Wheel hub for a robot car, between the gear motor's shaft and a rubber tyre. Distances run outward from the wheel's inner face.

- Shaft: 3 mm round with a flat, 2.5 mm across it. The flat starts at -1 mm and the shaft ends at 8 mm. Push-on fit, no play.
- Tyre: bore 28 mm unstretched, to be stretched by 1 mm; seat 16.5 mm wide; a groove 0.4 mm deep and 1.2 mm wide in its bore, centred at 8.2 mm. A lip closes over the hub's outer edge, with a 25 mm opening.
- The gearbox's face is at -2 mm. Its output bush, 4 mm across, stands out from there to -1.2 mm and must not rub on the hub.
- Loads: 1.8 N wheel load, 40 N·mm stall torque, and 5.4 N outward pull if the car is lifted by the wheel.
- 2,000 a year, visible from outside.

The tyre asks for a 29 mm rim, 16.5 mm wide, and the shaft for a D-shaped bore. A moulding gives both in one piece, so the hub is injection-moulded in white ABS.

The bore is 3.1 mm, so the shaft enters easily. Four small ribs on its round side stand 0.08 mm into the shaft's path. They crush as the wheel is pushed on, centre the shaft and press it against the flat, which carries the torque. The 6.6 mm boss starts at -1 mm and stops at the end of the flat, which sets the wheel's position and keeps the boss 0.2 mm off the gearbox's bush. Apart from a short lead-in, it uses all 9 mm of flat. Whether the ribs hold the 5.4 N pull has to be tested.

A 1.8 mm web joins boss and rim near mid-width, with six ribs on its outer side. The rim drafts both ways from there, so the mould parts through the web. A 0.4 mm bead round the rim fills the tyre's groove and keeps it from walking off.

The part in OpenSCAD (millimetres):

```openscad
// Hub.

$fn = 96;

DRAFT = 0.5;
MOULD_R = 0.5;
SHAFT_D = 3;
SHAFT_FLAT = 2.5;
TYRE_W = 19;
TYRE_LIP = 2.5;
RIM_D = 29;
HUB_WALL = 1.8;
HUB_WEB_Z = 8.2;
HUB_BOSS_D = 6.6;
HUB_BOSS_Z = -1;
HUB_RIBS = 6;
HUB_RIB = [1, 3];
HUB_DRAFT = 0.7;
// ribs, moulded with the bore, grip the shaft
BORE_PLAY = 0.1;
BORE_LEAD_IN = 0.3;
CRUSH = 0.16;
CRUSH_R = 0.3;
CRUSH_ANGLES = [25, 155, 230, 310];
// keeps the tyre from walking off
BEAD_H = 0.4;
BEAD_W = 1.2;

eps = 0.01;

wide = TYRE_W - TYRE_LIP;
rim = RIM_D / 2;
slope = tan(HUB_DRAFT);
low = HUB_WEB_Z - HUB_WALL / 2;
high = HUB_WEB_Z + HUB_WALL / 2;
boss = HUB_BOSS_D / 2;
lean = HUB_WEB_Z * slope;

function xy(p) = [p.x, p.y];

// The arc that rounds corner p, between its neighbours a and b.
function fillet(a, p, b, r, steps = 24) =
    let (
        u = (a - p) / norm(a - p),
        v = (b - p) / norm(b - p),
        half = acos(u * v) / 2,
        centre = p + (u + v) / norm(u + v) * r / sin(half),
        first = p + u * r / tan(half) - centre,
        last = p + v * r / tan(half) - centre,
        start = atan2(first.y, first.x),
        turn = (atan2(last.y, last.x) - start + 540) % 360 - 180
    )
    [for (i = [0:steps]) centre + r * [cos(start + turn * i / steps), sin(start + turn * i / steps)]];

// Points are [x, y], or [x, y, radius] for a rounded corner.
function rounded(points) =
    let (n = len(points))
    [for (i = [0:n - 1])
        each len(points[i]) == 2
            ? [points[i]]
            : fillet(xy(points[(i + n - 1) % n]), xy(points[i]), xy(points[(i + 1) % n]), points[i][2])];

// The D bore: four crush ribs on its round side centre the shaft and press it against the flat.
module hub_bore() {
    difference() {
        circle(d = SHAFT_D + BORE_PLAY);
        translate([-SHAFT_D / 2, SHAFT_FLAT - SHAFT_D / 2])
            square(SHAFT_D);
        for (angle = CRUSH_ANGLES)
            rotate(angle)
                translate([(SHAFT_D - CRUSH) / 2 + CRUSH_R, 0])
                    circle(CRUSH_R);
    }
}

// The mouth of the bore, a D that narrows at 45 degrees.
module lead_in() {
    depth = 2 * BORE_LEAD_IN;
    r = SHAFT_D / 2 + BORE_LEAD_IN;
    flat = SHAFT_FLAT - SHAFT_D / 2 + BORE_LEAD_IN;
    translate([0, 0, HUB_BOSS_Z])
        intersection() {
            translate([0, 0, -eps])
                cylinder(h = depth + eps, r1 = r + eps, r2 = r - depth);
            rotate([90, 0, 90])
                linear_extrude(4 * r, center = true)
                    polygon([[-2 * r, -2 * eps], [flat + 2 * eps, -2 * eps],
                             [flat - depth - eps, depth + eps], [-2 * r, depth + eps]]);
        }
}

// A drafted rib, rooted in the web.
module rib() {
    root = HUB_WALL / 4;
    height = HUB_RIB[1] - 0.5;
    size = [rim - HUB_WALL - boss + 0.8, HUB_RIB[0]];
    bottom = size + 2 * root * tan(2 * DRAFT) * [1, 1];
    top = size - 2 * height * tan(2 * DRAFT) * [1, 1];
    translate([(rim + boss - HUB_WALL) / 2, 0, high - root])
        linear_extrude(height + root, scale = [top.x / bottom.x, top.y / bottom.y])
            square(bottom, center = true);
}

// z runs outward from the wheel's inner face. The boss stops against the end of the shaft's flat.
module hub_blank() {
    difference() {
        union() {
            rotate_extrude($fn = 192)
                polygon(rounded([
                    [0, HUB_BOSS_Z], [boss - 2 * lean, HUB_BOSS_Z],
                    [boss, low, MOULD_R], [rim - HUB_WALL, low, MOULD_R],
                    [rim - HUB_WALL + 2 * lean, 0], [rim - lean, 0],
                    [rim, HUB_WEB_Z - BEAD_W / 2], [rim + BEAD_H, HUB_WEB_Z - BEAD_W / 4],
                    [rim + BEAD_H, HUB_WEB_Z + BEAD_W / 4], [rim, HUB_WEB_Z + BEAD_W / 2],
                    [rim - lean, wide], [rim - HUB_WALL + 2 * lean, wide],
                    [rim - HUB_WALL, high, MOULD_R], [boss, high, MOULD_R],
                    [boss - lean, high + HUB_RIB[1]], [2 + lean, high + HUB_RIB[1]],
                    [2, high], [0, high]
                ]));
            for (i = [0:HUB_RIBS - 1])
                rotate(i * 360 / HUB_RIBS)
                    rib();
        }
        lead_in();
    }
}

difference() {
    hub_blank();
    linear_extrude(2 * TYRE_W, center = true)
        hub_bore();
}
```
